- Carries one motor of a cargo quadcopter out from its centre frame. Datum: motor axis, x outward.
- Motor: stands on top, held from below by four M3 screws on a 19 mm circle, at 45 degrees to x. A 7 mm washer on the shaft's end must be reachable from below.
- Frame: two flat plates clamp the root, from 152 mm inboard of the axis to its inner end, with M3 screws at (-159, 0) and (-184.2, -13.0).
- Opposite arm: begins at the craft's centreline, which crosses x at -219, at 47.8 degrees.
- A strap keeps the root 22 mm from the crossline through (-219, 0), square to the centreline.
- Leads: a cover 11.2 mm wide lies on top, from 35 to 111 mm inboard.
- Load: 40 N up, 0.62 N m about the axis; crashes.
- Two corners of the craft mirror the other two. 4,000 a year.

Thrust bends this arm upward, so depth counts most: I take 7 mm plate. At the outer root screw, 40 N x 159 mm acts on 14 x 7 mm of net section, which gives 56 MPa. 6061 would carry that too, but in a crash 7075-T6 takes nearly twice the load before it stays bent, for 4% more weight.

The width tapers from 17.5 mm at the root to 11.5 mm at the motor, just enough for the lead cover and little in the downwash. The free length bends about 1.5 mm at full thrust.

Everything is a flat outline with through holes, so it is drilled and routed from plate. Both faces get the same 0.6 mm bevel, and the arm turns over to make the mirrored corners. An 8.4 mm centre hole passes the shaft's washer. The slanted root end stops 0.1 mm short of the centreline. Beyond the motor screws the pad runs to a point, and a diamond window lightens it where no load passes.

The part in FreeCAD (millimetres):

```python
"""Arm."""

import math
import FreeCAD as App
import Part
from FreeCAD import Vector

DIAGONAL = 438
ARM_ANGLE = 47.8  # from the long axis
ARM_REACH = DIAGONAL / 2
ARM_THICK = 7
SCREW_HOLE = 3.1  # close fit for M3
EDGE_BREAK = 0.6  # chamfer round both faces
ARM_NECK, ARM_ROOT = 11.5, 17.5  # widths
ROOT_FRONT, ROOT_BACK = 23.5, 43  # along the craft's centreline from its middle, (-219, 0) on the arm: the root runs inward between these
ROOT_SCREW_R = 60  # outer root screw, along the arm
MOTOR_PCD = 19  # motor face: four M3 on a 19 mm circle
SHAFT_HOLE = 8.4
MID_POST = (33, 17)


def polar(radius, angle):
    return radius * math.cos(math.radians(angle)), radius * math.sin(math.radians(angle))


def turned(x, y, angle):
    c, s = polar(1, angle)
    return x * c - y * s, x * s + y * c


def outline(corners):
    """A face inside corners (x, y, radius); a corner without a radius stays sharp."""
    marks = []
    for k, corner in enumerate(corners):
        here = Vector(corner[0], corner[1], 0)
        back, on = [(Vector(x, y, 0) - here).normalize() for x, y in (corners[j % len(corners)][:2] for j in (k - 1, k + 1))]
        radius, half = corner[2] if len(corner) > 2 else 0, back.getAngle(on) / 2
        reach = radius / math.tan(half)
        marks.append((here + back * reach, here + (back + on).normalize() * (radius / math.sin(half) - radius), here + on * reach))
    edges = []
    for (start, middle, end), following in zip(marks, marks[1:] + marks[:1]):
        if (end - start).Length > 1e-6:
            edges.append(Part.Arc(start, middle, end).toShape())
        edges.append(Part.LineSegment(end, following[0]).toShape())
    return Part.Face(Part.Wire(edges))


def both_sides(half):
    """Corners on the +y side, and their mirror image."""
    return half + [(c[0], -c[1], *c[2:]) for c in reversed(half) if c[1]]


MOTOR_SCREWS = [polar(MOTOR_PCD / 2, 45 + 90 * k) for k in range(4)]
ROOT_SCREW = polar(ROOT_SCREW_R, ARM_ANGLE)


def arm_point(x, y, *radius):
    """A point of the frame as the arm sees it: from the motor's axis, x outward."""
    u, v = turned(x, y, -ARM_ANGLE)
    return (u - ARM_REACH, v, *radius)


def hole(x, y, diameter):
    return Part.makeCylinder(diameter / 2, ARM_THICK + 2, Vector(x, y, -1))


pad = [(7.5, 12, 4), (0, 9.2, 4), (-10.3, 12.2, 3.5), (-13, ARM_NECK / 2, 2)]
c, s = polar(1, ARM_ANGLE)
front = ((ROOT_FRONT + s * ARM_ROOT / 2) / c - ARM_REACH, ARM_ROOT / 2, 8)
back = ((ROOT_BACK - s * ARM_ROOT / 2) / c - ARM_REACH, -ARM_ROOT / 2, 12)
root = [front, arm_point(ROOT_FRONT, 0.1, 1.5), arm_point(ROOT_BACK, 0.1, 1.5), back]

arm = outline([(30, 0, 2.5), *pad, *root, *[(x, -y, r) for x, y, r in reversed(pad)]]).extrude(Vector(0, 0, ARM_THICK))
rims = [e for e in arm.Edges if abs(e.CenterOfMass.z - ARM_THICK / 2) > ARM_THICK / 4]
arm = arm.makeChamfer(EDGE_BREAK, rims)

window = outline(both_sides([(25, 0, 1.6), (14, 5, 1.6), (8.5, 0, 1.6)])).extrude(Vector(0, 0, ARM_THICK))  # diamond window
holes = [hole(0, 0, SHAFT_HOLE)]
for x, y in [*MOTOR_SCREWS, arm_point(*ROOT_SCREW), arm_point(*MID_POST)]:
    holes.append(hole(x, y, SCREW_HOLE))

result = arm.cut([window, *holes])
Part.show(result)
```
